- A loose ring on the output shaft of a gear reducer. It keeps the gear wheel and a ball bearing the right distance apart.
- Shaft: ground to 30.01 mm where the ring goes.
- Wheel: bronze, its end face flat from 35 mm diameter outward, but cut by a keyway 10 mm wide.
- Bearing: 30 mm bore, 5 mm from the wheel's face. Only its inner ring, about 38 mm outside, may be touched.
- Load: about 125 N along the shaft in use, and more when the bearing is pressed on. It turns with the shaft at 41 rpm, in oil.
- The wheel must not be tilted.
- 5,000 a year.

The outside diameter has a narrow window. It must exceed 35 mm to reach the flat of the wheel's face, and stay within the bearing's inner ring. At 38 it bears on a band of bronze 1.5 mm wide, broken only by the keyway, about 155 mm², so 125 N is under 1 MPa.

The bore is 30.1, which slides over the ground seat with 0.09 mm of play and needs no pressing.

The one size that matters is the 5 mm width, equal all the way round, because a wedge would tilt the wheel or the bearing. So the ring is turned and parted from free-cutting steel tube, then ground parallel on both faces. The load is too low to need hardening.

The part in build123d (millimetres):

```python
"""Spacer."""

from build123d import *

output_bearing = (30, 55, 13)
output_shim = (45, 55, 0.5)
drum_half = 30.5
boss_height = output_shim[2] + output_bearing[2]
bearing_y = drum_half - boss_height
shoulder_d = 38
spacer_bore = 30.1
wheel_half = 12
BASE = (Align.CENTER, Align.CENTER, Align.MIN)
bore = spacer_bore
outside = shoulder_d
width = bearing_y - wheel_half

with BuildPart() as ring:
    Cylinder(outside / 2, width, align=BASE)
    Cylinder(bore / 2, width, align=BASE, mode=Mode.SUBTRACT)

result = ring.part
```
